Join a robot's lower arm to its forearm drive. Datum: elbow axis; x forward, y left, z up; mm.

- Arm head: 150 across, y ±108. Its pin carries taper bearings 60 × 110 × 29.75, inner faces at y ±168, with 70 × 90 × 10 seals inboard. Caps: up to 146 across, at y ±208, six M6 on 127.
- Link rod: pin at x −348.7, z −30.5; eye 100 across, 58 wide, centred on y −140. Pin from the right: collar 56, tip 36, flange on y −190 with three M6 on 71.
- Forearm reducer: along x at z 250; body 270, x 0 to 60; flange seat x 60, sixteen M10 on 303, first at 11.25°.
- Gears behind it: 184 across on that axis; 126 and 64 across, 151 and 242 away, 14° below level, leftward. Middle gear starts at x −16; its 20 pin reaches forward to x −6 and is held by an M8. A cover will follow your rear face, x −50.

Rod 41 kN. The shoulder, 1,175 away, has 50 N m spare. 150 yearly.

Weight decides the material. One kilogram here costs the shoulder 9.81 × 1.175 = 11.5 N m, so only about 4 kg is spare. Iron is more than twice as dense, so I use sand-cast A356.

Two ears, 148 mm across, straddle the arm's head with 6 mm of air on each side. Each is bored 110 mm for the bearing and stepped to 90 mm for the seal. Both bores are open from outside, so the caps can set the preload.

The rod's 41 kN enters through a lever on the right. A core makes its middle a closed box, which resists twist with little metal, and its end forks round the rod's eye.

The front bore takes the reducer. The rear room follows the three gears and ends in one flat face for the cover, with ten M8 threads and two 8 mm pins. A boss inside carries the middle gear's pin. Pockets thin the flanks and the lever where the walls would be heavy.

CAD program (build123d, mm):

```python
"""Elbow housing."""

import math
from collections import namedtuple
from functools import cache
from build123d import *

UP = Plane.XY
RIGHT, LEFT = Plane.XZ, Plane((0, 0, 0), (-1, 0, 0), (0, 1, 0))
FRONT, BACK = Plane.YZ, Plane((0, 0, 0), (0, -1, 0), (-1, 0, 0))
Seat = namedtuple("Seat", "plane d top floor cored fit", defaults=(0, False))  # a round face or bore; cored: the opening that the blank has already
Spigot = namedtuple("Spigot", "plane d top floor cleared")  # cleared: the diameter out to which its shoulder is cut
Groove = namedtuple("Groove", "plane d top floor inner")  # a ring groove in a face
Flat = namedtuple("Flat", "plane corners top floor")
Holes = namedtuple("Holes", "plane spots d depth kind blind sink", defaults=("drill", False, None))  # kind: drill, tap, fine or ream; sink: the counterbore's d and depth
PITCH = {3: 0.5, 4: 0.7, 5: 0.8, 6: 1, 8: 1.25, 10: 1.5, 12: 1.75, 16: 2, 24: 3}  # ISO 261
FINE_PITCH = 1.5
DRILL_POINT = 118
LEAD_IN = 0.8
STOCK = 3


def at(plane, x=0, y=0, z=0):
    return Plane(plane.origin + Vector(x, y, z), plane.x_dir, plane.z_dir)


def over(plane):
    """The same plane, seen from its other side."""
    return Plane(plane.origin, plane.x_dir, -plane.z_dir)


def spun(plane, angle, spot=(0, 0)):
    return Plane(plane.location * Pos(*spot) * Rot(0, 0, angle))


def polar(r, angle, centre=(0, 0)):
    return centre[0] + r * math.cos(math.radians(angle)), centre[1] + r * math.sin(math.radians(angle))


def circle(d, count, first=0, centre=(0, 0)):
    return [polar(d / 2, first + 360 * k / count, centre) for k in range(count)]


def rect(x0, x1, y0, y1, r=0):
    return [(x0, y0, r), (x1, y0, r), (x1, y1, r), (x0, y1, r)]


def grid(xs, ys, centre=(0, 0)):
    return [(centre[0] + x, centre[1] + y) for y in ys for x in xs]


def tapped(plane, spots, m, depth, blind=True):
    return Holes(plane, spots, m, depth, "tap", blind)


def reamed(plane, spots, d, depth, blind=True):
    return Holes(plane, spots, d, depth, "ream", blind)


def zero_mark(plane, d=8, depth=10):
    """One of a joint's two gauge seats, which lie in one plane with its axis at zero."""
    return reamed(plane, [(0, 0)], d, depth)


def earth_hole(plane):
    """For the screw of a protective bond; its face stays bare."""
    return tapped(plane, [(0, 0)], 6, 13)


def pitch_of(holes):
    return {"tap": PITCH.get(holes.d), "fine": FINE_PITCH}.get(holes.kind, 0)


def drill_size(holes):
    return round(holes.d - (0.2 if holes.kind == "ream" else pitch_of(holes)), 2)


def drill_depth(holes):
    return holes.depth + (0.6 if holes.kind == "ream" else 3 * pitch_of(holes))


def places(holes, lift=0):
    return [holes.plane.location * Pos(x, y, lift) for x, y in holes.spots]


CRANK_L = 350
CRANK_DROP = 5
ELBOW_RISE = 250
ROD_Y = -140
ROD_PIN = polar(CRANK_L, 180 + CRANK_DROP)  # x and z from the shoulder, and from the elbow
Gear = namedtuple("Gear", "module teeth width thinned", defaults=(0.12,))  # thinned: its share of a mesh's backlash
CENTRE_4 = Gear(2, 90, 24)
IDLER = Gear(2, 61, 28)
PINION_4 = Gear(2, 30, 30)


def centres(a, b):
    return a.module * (a.teeth + b.teeth) / 2


Taper = namedtuple("Taper", "bore d width cone cup corners roller rollers angle lean apex middle")
ELBOW_BEARING = Taper(60, 110, 29.75, 28, 24, (2, 1.5), 11.8, 19, 14.931, 13.126, -167.352, 187.151)  # ISO 355 32212
IDLER_BEARING = (20, 42, 12)
EYE_D = 100
EYE_HALF = 29
FORK_GAP, FORK_HALF, FORK_BOSS, EYE_ROOM = 27, 50, EYE_HALF + 1, EYE_HALF + 4  # from the rod's middle
PIN_TIP = 36
PIN_COLLAR = 56
PIN_SPOTS = circle(71, 3, 90)


def fork_cuts(side):
    """A rod pin's seats; the plane lies in the rod's middle and looks toward the pin's flange."""
    return [Seat(side, EYE_D - 6, FORK_HALF + STOCK, FORK_HALF, PIN_COLLAR - 2 * STOCK), Seat(side, PIN_COLLAR, FORK_HALF, EYE_ROOM - 1, PIN_COLLAR - 2 * STOCK, True),
            Seat(side, PIN_COLLAR - 2, STOCK - FORK_BOSS, -FORK_BOSS, PIN_TIP - 2 * STOCK), Seat(side, PIN_TIP, -FORK_BOSS, 2 - FORK_HALF, PIN_TIP - 2 * STOCK, True), tapped(side.offset(FORK_HALF), PIN_SPOTS, 6, FORK_HALF - EYE_ROOM, False)]


EAR_D, EAR_IN, EAR_OUT, CONE_Y = 148, 114, 208, 168
CAP_SPOTS = circle(127, 6)
HOUSING_REAR, HOUSING_FRONT, LOBE_FRONT = -50, 60, 6
HOUSING = [(-186, 88), (-186, 400, 20), (-60, 425, 150), (110, 410, 120), (185, 290, 150), (200, 88)]  # y and z
LEVER = [(ROD_PIN[0] - 72, ROD_PIN[1] - 12, 45), (-150, 195, 300), (22, 400, 20), (HOUSING_FRONT - 4, 400), (HOUSING_FRONT - 4, 20), (-42, -56), (-84, -6, 50), (-150, -14, 150), (ROD_PIN[0] - 8, ROD_PIN[1] - 64, 45)]
LEVER_BACK = [(-270, -82), (-90, -127, 200), (70, -127), (70, -60), (-270, -60)]  # x and y: the lever thins from its fork to where it passes the gear cover
LEVER_RELIEF = [(-80, 62), (-127, 132, 30), (-127, 450), (-80, 450)]  # y and z: clear of the gear cover's face
LEVER_CORE, LEVER_CORE_Y, LEVER_CORE_T = [(-262, 40, 14), (-222, -12, 20), (-140, 16, 25), (-140, 100, 25), (-200, 100, 40)], -150, 36  # it is cored to a closed box
LEVER_CORE_PRINT = (-200, 38), 40  # in the box's inner wall
LEVER_SLOT = [(-90, 68), (48, 68, 55), (84, 14, 60), (180, -36), (180, -90), (-90, -90)]  # from the rod's pin
LEVER_POCKETS = [([(-112, 182, 15), (40, 196, 15), (40, 268, 15), (-42, 268, 20)], 24, 13), ([(-125, 112, 5), (40, 124, 8), (40, 172, 8), (-60, 160, 30)], 45, 4)]  # outline, depth, and the floor's blend
FLANK_POCKETS = [([(10, 96, 6), (44, 96, 6), (44, 132, 6), (10, 158, 6)], 140), ([(10, 172, 6), (44, 146, 6), (44, 236, 6), (10, 262, 6)], 164)]  # over the left ear: outline, and y of the floor
BACK_POCKET = [(-166, 278, 6), (-166, 384, 8), (-72, 384, 6), (-124, 340, 60)]
EAR_POCKET = [(72, 62), (72, 110, 10), (108, 134, 10), (122, 86, 10), (152, 80, 8), (152, 62, 8)]  # cores out each ear's root
AXIS_4 = at(FRONT, z=ELBOW_RISE)
TRAIN_ANGLE = -14
IDLER_AT = polar(centres(CENTRE_4, IDLER), TRAIN_ANGLE)
MOTOR_4_AT = polar(centres(CENTRE_4, IDLER) + centres(IDLER, PINION_4), TRAIN_ANGLE)
LOBE_R = 86
COVER_R = 120
GEAR_ROOM = (98, 54)
WING = [(90, 300), (305, 200), (335, 440, 8), (90, 440)]
WING_POCKETS = [[(160, 424, 6), (306, 424, 6), (234, 345, 6)], [(317, 418, 6), (298, 275, 6), (243, 336, 6)]]
LOAD_PADS, LOAD_PAD_TOP = [(-125, -85), (55, 95)], 450
R4_FLANGE = 324
R4_BODY = 270
R4_GEAR_X = -18
R4_CASE_SPOTS = circle(303, 16, 11.25)
COVER_SPOTS = [polar(109, TRAIN_ANGLE + a) for a in (80, 130, 180, 230, 280)] + [
    polar(86, TRAIN_ANGLE + a, polar(128, TRAIN_ANGLE)) for a in (80, 280)] + [polar(75, a, MOTOR_4_AT) for a in (-90, 0, 90)]
LEVER_FORK = at(RIGHT, ROD_PIN[0], ROD_Y, ROD_PIN[1])
HOUSING_BACK = over(AXIS_4.offset(HOUSING_REAR))
HOUSING_EARTH = at(BACK, HOUSING_REAR + 4, 70, 100)


def flipped(spots):
    return [(x, -y) for x, y in spots]


COVER_DOWELS = [polar(109, TRAIN_ANGLE + 155), polar(72, -45, MOTOR_4_AT)]
COVER_DOWEL_HOLES = reamed(HOUSING_BACK, flipped(COVER_DOWELS), 8, 12)
IDLER_SEAT = over(spun(AXIS_4.offset(R4_GEAR_X + 2), 0, IDLER_AT))
HOUSING_CUTS = [
    Seat(AXIS_4, R4_FLANGE + 8, HOUSING_FRONT + STOCK, HOUSING_FRONT, R4_BODY - 2 * STOCK),
    Seat(AXIS_4, R4_BODY, HOUSING_FRONT, 20, R4_BODY - 2 * STOCK, True),
    tapped(AXIS_4.offset(HOUSING_FRONT), R4_CASE_SPOTS, 10, 24),
    Flat(HOUSING_BACK, [(-124, -124, 40), (335, -124, 32), (335, 155, 32), (-58, 155, 32), (-124, 33, 40)], STOCK, 0),
    tapped(HOUSING_BACK, flipped(COVER_SPOTS), 8, 18),
    COVER_DOWEL_HOLES,
    Seat(IDLER_SEAT, 34, STOCK, 0),
    Seat(IDLER_SEAT, IDLER_BEARING[0], 0, -12, 0, True),
    tapped(IDLER_SEAT.offset(-12), [(0, 0)], 8, 17),
    *[cut for side in (LEFT, RIGHT) for cut in (Seat(side, EAR_D + 6, EAR_OUT + STOCK, EAR_OUT, 104), Seat(side, ELBOW_BEARING.d, EAR_OUT, CONE_Y - 4, 84, True),
                                                Seat(side, 90, CONE_Y - 4, CONE_Y - 16, 78, True), tapped(side.offset(EAR_OUT), CAP_SPOTS, 6, 17))],
    *fork_cuts(LEVER_FORK),
    earth_hole(HOUSING_EARTH),
    tapped(RIGHT.offset(-LOAD_PADS[0][0]), grid((-28, 6, 40), (418, 438)), 8, 14),
    tapped(RIGHT.offset(FORK_HALF - ROD_Y), [(-166, 140), (-166, 80), (-128, 110)], 8, 14),
    zero_mark(at(UP, 30, 0, 421), depth=12),
]


def outline(corners):
    """A face through corners (x, y) or (x, y, radius)."""
    turn = sum(a[0] * b[1] - b[0] * a[1] for a, b in zip(corners, [*corners[1:], corners[0]]))
    with BuildSketch() as sketch:
        Polygon(*[c[:2] for c in (corners if turn > 0 else corners[::-1])], align=None)
        for x, y, *radius in corners:
            if radius and radius[0]:
                fillet(sketch.vertices().sort_by_distance((x, y, 0))[0], radius[0])
    return sketch.sketch.face()


def belt(a, ra, b, rb):
    """A face round two circles, closed by their tangents."""
    way, open_by = math.degrees(math.atan2(b[1] - a[1], b[0] - a[0])), math.degrees(math.acos((ra - rb) / math.dist(a, b)))
    first = [polar(ra, way + turn, a) for turn in (open_by, 180, -open_by)]
    second = [polar(rb, way + turn, b) for turn in (-open_by, 0, open_by)]
    return Face(Wire([Edge.make_three_point_arc(*first), Edge.make_line(first[2], second[0]), Edge.make_three_point_arc(*second), Edge.make_line(second[2], first[0])]))


def slab(plane, shape, z0, z1, mode=Mode.ADD, taper=0, edge=0):
    """Extrudes corners or a face from z0 to z1 of the plane; edge rounds the far end."""
    face = shape if isinstance(shape, Face) else outline(shape)
    solid = extrude(plane.offset(z0) * face, abs(z1 - z0), dir=plane.z_dir * (z1 - z0), taper=taper, mode=Mode.PRIVATE).solid()
    if edge:
        solid = solid.fillet(edge, solid.faces().sort_by(Axis(plane.origin, plane.z_dir * (z1 - z0)))[-1].edges())
    add(solid, mode=mode)


def disc(plane, d, z0, z1, mode=Mode.ADD, spots=((0, 0),)):
    """Cylinders from z0 to z1 of the plane."""
    add([plane * (Pos(x, y, min(z0, z1)) * Solid.make_cylinder(d / 2, abs(z1 - z0))) for x, y in spots], mode=mode)


def turned(profile, plane=Plane.XY, mode=Mode.ADD):
    """Revolves corners (radius, z) about the plane's normal."""
    revolve(plane * (Plane.XZ * outline(profile)), Axis(plane.origin, plane.z_dir), mode=mode)


def hole_shape(holes):
    r, depth = holes.d / 2, holes.depth
    profile = [(0, 0), (r, 0), (r, -depth), (0, -depth)]
    if holes.blind:
        core, end = drill_size(holes) / 2, drill_depth(holes)
        profile[3:] = [(core, -depth), (core, -end)] * (core < r) + [(0, -end - core / math.tan(math.radians(DRILL_POINT / 2)))]
    if holes.sink:
        profile[1:2] = [(holes.sink[0] / 2, 0), (holes.sink[0] / 2, -holes.sink[1]), (r, -holes.sink[1])]
    return Solid.revolve(Plane.XZ * outline(profile), 360, Axis.Z)


def machine(*cuts):
    """Takes seats, flats and holes out of the part that is being built."""
    for cut in cuts:
        if isinstance(cut, Holes):
            shape = hole_shape(cut)
            add([place * shape for place in places(cut)], mode=Mode.SUBTRACT)
        elif isinstance(cut, Flat):
            slab(cut.plane, cut.corners, cut.floor, cut.top, Mode.SUBTRACT)
        elif isinstance(cut, Groove):
            turned(rect(cut.inner / 2, cut.d / 2, cut.floor, cut.top + 1), cut.plane, Mode.SUBTRACT)
        elif isinstance(cut, Spigot):
            r = cut.d / 2
            turned([(r, cut.floor), (cut.cleared / 2, cut.floor), (cut.cleared / 2, cut.top), (r - LEAD_IN, cut.top), (r, cut.top - LEAD_IN)], cut.plane, Mode.SUBTRACT)
        else:
            r = cut.d / 2
            mouth = [(r, cut.top - LEAD_IN), (r + LEAD_IN, cut.top)] if cut.fit else [(r, cut.top)]
            turned([(0, cut.floor), (r, cut.floor), *mouth, (0, cut.top)], cut.plane, Mode.SUBTRACT)


def fork_bosses(side):
    """The stock and the cored holes of a rod pin's seats."""
    disc(side, EYE_D + 26, -EYE_ROOM, EYE_ROOM, Mode.SUBTRACT)
    disc(side, EYE_D - 8, EYE_ROOM, FORK_HALF + STOCK)
    disc(side, 50, -EYE_ROOM - 1, STOCK - FORK_BOSS)
    disc(side, PIN_COLLAR - 2 * STOCK, 0, FORK_HALF + 10, Mode.SUBTRACT)
    disc(side, PIN_TIP - 2 * STOCK, -FORK_HALF - 10, 0, Mode.SUBTRACT)
    disc(side, PIN_TIP + STOCK, -FORK_HALF - 10, STOCK - FORK_HALF, Mode.SUBTRACT)


@cache
def elbow_housing_casting():
    lever_out = FORK_HALF - ROD_Y
    with BuildPart() as lever:
        slab(RIGHT, LEVER, -ROD_Y - FORK_HALF, lever_out)
        slab(UP, LEVER_BACK, -150, 450, Mode.SUBTRACT)
        slab(FRONT, LEVER_RELIEF, -450, 100, Mode.SUBTRACT)
        disc(RIGHT, LEVER_CORE_PRINT[1], 80, -ROD_Y, Mode.SUBTRACT, LEVER_CORE_PRINT[:1])
        for way in (1, -1):
            slab(at(RIGHT, y=LEVER_CORE_Y), LEVER_CORE, 0, way * LEVER_CORE_T / 2, Mode.SUBTRACT, edge=10)
            slab(LEVER_FORK, LEVER_SLOT, 0, way * FORK_GAP, Mode.SUBTRACT, edge=6)
    with BuildPart() as housing:
        slab(FRONT, HOUSING, HOUSING_REAR + 4, HOUSING_FRONT - 2, edge=8)
        slab(RIGHT, [(-60, 300), (20, 400), (20, 430), (-60, 430)], 128, 200, Mode.SUBTRACT)
        disc(AXIS_4, R4_FLANGE + 4, 0, HOUSING_FRONT + STOCK)
        slab(AXIS_4, belt((0, 0), COVER_R, MOTOR_4_AT, LOBE_R), HOUSING_REAR - STOCK, LOBE_FRONT, edge=12)  # gear case
        slab(FRONT, WING, HOUSING_REAR + 6, -20)
        for pocket in WING_POCKETS:
            slab(FRONT, pocket, -34, -10, Mode.SUBTRACT)
        for y0, y1 in LOAD_PADS:
            slab(UP, rect(-42, 54, y0, y1, 5), 380, LOAD_PAD_TOP)
        add(lever.part)
        for z0, z1 in ((FORK_GAP, FORK_HALF), (-FORK_HALF, -FORK_GAP)):
            disc(LEVER_FORK, EYE_D, z0, z1)
        fork_bosses(LEVER_FORK)
        for side in (LEFT, RIGHT):
            slab(side, [(-66, 0), (66, 0), (44, 110), (-44, 110)], EAR_IN + 2, 182)
            turned([(0, EAR_IN), (EAR_D / 2, EAR_IN, 5), (EAR_D / 2, EAR_OUT + STOCK), (0, EAR_OUT + STOCK)], side)
            turned([(0, 100), (39, 100), (39, CONE_Y - 1), (52, CONE_Y - 1), (52, 220), (0, 220)], side, Mode.SUBTRACT)
        for pocket, depth, blend in LEVER_POCKETS:
            slab(RIGHT, pocket, lever_out + 1, lever_out - depth, Mode.SUBTRACT, edge=blend)
        for pocket, floor in FLANK_POCKETS:
            slab(RIGHT, pocket, -EAR_OUT, -floor, Mode.SUBTRACT, edge=4)
        slab(FRONT, BACK_POCKET, HOUSING_REAR, 20, Mode.SUBTRACT, edge=4)
        for side in (FRONT, BACK):
            slab(side, EAR_POCKET, -16, 16, Mode.SUBTRACT)
        r = R4_BODY / 2
        turned([(0, -4), (r + 2, -4, 3), (r + 2, 22), (r - STOCK, 22), (r - STOCK, 70), (0, 70)], AXIS_4, Mode.SUBTRACT)
        disc(AXIS_4, 150, -20, 0, Mode.SUBTRACT)
        slab(AXIS_4, belt((0, 0), GEAR_ROOM[0], MOTOR_4_AT, GEAR_ROOM[1]), HOUSING_REAR - 10, -10, Mode.SUBTRACT, edge=3)
        disc(IDLER_SEAT, 27, -10, STOCK)
    return housing.part


casting = elbow_housing_casting()
cuts = HOUSING_CUTS

with BuildPart() as piece:
    add(casting)
    machine(*cuts)

result = piece.part
```
